- The back of a gimbal's fork: it joins two arms to the base of the roll motor.
- Datum: the roll axis at the middle of the adjustment, and the plate's front face.
- The arms' seats lie 30.3 mm to the right and 48.8 mm to the left. Each arm has a shoulder against the front face, two M2.5 screws 3.8 mm above and below the axis, and between them a slot for a 2 mm dowel, all 3.25 mm behind that face. The screws reach up to 4.3 mm in.
- Roll motor behind: 27.8 mm base, M3 holes at 19 mm across and 16 mm up; the 3 mm shaft end stands 1 mm out.
- The turning mass, 0.25 kg with the camera, must be balanced sideways by up to 2 mm each way.
- Two fixed 2 mm pins, 9.9 mm to each side and 16.7 mm below the axis, must stop the fork at 35 degrees.
- Two leads under 2 mm thick cross the top edge 33 mm left of the axis.
- 1,500 a year.

The stop pins fix the beam's height. At 35 degrees they stand 8 mm from the axis line, less their 1 mm radius, so the edge must lie at 7 mm and the beam is 14 mm high.

It is milled from 6061 plate, 79.1 mm long. Most of it is 3 mm thick, which is too thin for M2.5 threads in its ends. Blocks 7.8 mm long thicken the ends to 6.5 mm and hold 5.3 mm of thread with room for the drill's point. Between the threads a blind reamed hole takes a pressed dowel, which sets the arm's height while the shoulder squares it.

A 30 mm disc backs the motor. Its four screw holes are slots with 4 mm between end centres, so the fork slides 2 mm each way. At 2 mm of slide the shaft's edge lies 3.5 mm from the bore's centre. A 7 mm bore would leave nothing there, and the fork would rub on the shaft as it rolls. The bore is therefore 8 mm, which leaves 0.5 mm, more than the screws' 0.2 mm of play in the slots.

A notch 4.5 mm wide and deep takes the leads.

The model, in CadQuery:

```python
"""Cross plate. Lying flat, its front face on z = 0; x runs to the right, from 2 mm to the right of the roll axis."""

import cadquery as cq

PITCH = {2: 0.4, 2.5: 0.45, 3: 0.5, 5: 0.8}
CLEAR = {2: 2.4, 2.5: 2.9, 3: 3.4}
DOWEL_D, DOWEL_L = 2, 6  # ISO 2338 m6, pressed into an H7 hole of one part
BASE_HOLES = [(9.5, 0), (-9.5, 0), (0, 8), (0, -8)]  # the 16 x 19 mm M3 pattern
FORK_SHIFT = 2  # to the right of the roll axis: with the camera in, the fork balances in the middle of its slots
ARM_REBATE = 0.8
RIGHT_ARM = 27.5
LEFT_ARM = -50
CROSS_BORE = 8  # clears the roll motor's shaft end by 0.5 when the fork is slid 2 to either side
BEAM_H, CROSS_X, CROSS_T, FORK_END, FORK_SCREW_Z = 14, 37.5, 3, 44, 3.8
CROSS_DISC, CROSS_END, BALANCE, CROSS_NOTCH = 30, 7.8, 4, (-35, 4.5, 4.5)  # notch: x, width, depth
FORK_DOWEL = ((CROSS_X + FORK_END) / 2, 0)
FORK_SCREWS = [(FORK_DOWEL[0], z) for z in (FORK_SCREW_Z, -FORK_SCREW_Z)]


def facing(at, direction):
    """A place whose z axis points along direction."""
    return cq.Plane(origin=at, normal=direction).location


def drilled(d, depth):
    """A blind hole down from z = 0, with the drill's point."""
    return (
        cq.Workplane("XZ")
        .polyline([(0, 0), (0, -depth - 0.3 * d), (d / 2, -depth), (d / 2, 0)])
        .close()
        .revolve(360, (0, 0), (0, 1))
    )


def tap_drill(d, depth):
    """Diameter and depth of the core hole for a thread of this depth."""
    return d - PITCH[d], depth + 2 * PITCH[d]


def tapped(d, depth):
    """A blind metric thread down from z = 0."""
    return cq.Workplane("XY").circle(d / 2).extrude(-depth).union(drilled(*tap_drill(d, depth)))


def dowel_hole(depth):
    """A blind reamed hole down from z = 0, for a dowel that stands this deep in it."""
    return drilled(DOWEL_D, depth + 1)


CROSS_THREAD = 5.3
CROSS_ENDS = [(RIGHT_ARM + ARM_REBATE, 1), (LEFT_ARM - ARM_REBATE, -1)]
CROSS_TAPS = [((y, z, x - CROSS_X), (side, 0, 0)) for y, side in CROSS_ENDS for x, z in FORK_SCREWS]
CROSS_DOWELS = [((y, 0, FORK_DOWEL[0] - CROSS_X), (side, 0, 0)) for y, side in CROSS_ENDS]
ROLL_MOTOR_HOLES = [(x - FORK_SHIFT, y) for x, y in BASE_HOLES]

plate = (
    cq.Workplane("XY")
    .pushPoints([((RIGHT_ARM + LEFT_ARM) / 2, 0)])
    .rect(RIGHT_ARM - LEFT_ARM + 2 * ARM_REBATE, BEAM_H)
    .extrude(CROSS_T)
    .pushPoints([(-FORK_SHIFT, 0)])
    .circle(CROSS_DISC / 2)
    .extrude(CROSS_T)
    # the corners between disc and arms
    .edges("|Z")
    .edges(
        cq.selectors.BoxSelector(
            (-FORK_SHIFT - CROSS_DISC / 2, -CROSS_DISC / 2, -1),
            (-FORK_SHIFT + CROSS_DISC / 2, CROSS_DISC / 2, CROSS_T + 1),
        )
    )
    .fillet(5)
    .pushPoints([(-FORK_SHIFT, 0)])
    .circle(CROSS_BORE / 2)
    .cutThruAll()
    .pushPoints([(CROSS_NOTCH[0], BEAM_H / 2)])
    .slot2D(2 * CROSS_NOTCH[2], CROSS_NOTCH[1], 90)
    .cutThruAll()
    .pushPoints(ROLL_MOTOR_HOLES)  # the fork slides sideways on these to balance
    .slot2D(BALANCE + CLEAR[3], CLEAR[3])
    .cutThruAll()
    .pushPoints([(y - side * CROSS_END / 2, 0) for y, side in CROSS_ENDS])
    .box(CROSS_END, BEAM_H, FORK_END - CROSS_X, centered=(True, True, False))
)
for tap in CROSS_TAPS:
    plate = plate.cut(cq.Workplane(obj=tapped(2.5, CROSS_THREAD).val().moved(facing(*tap))))
for mouth in CROSS_DOWELS:
    plate = plate.cut(cq.Workplane(obj=dowel_hole(DOWEL_L / 2).val().moved(facing(*mouth))))

result = plate
```
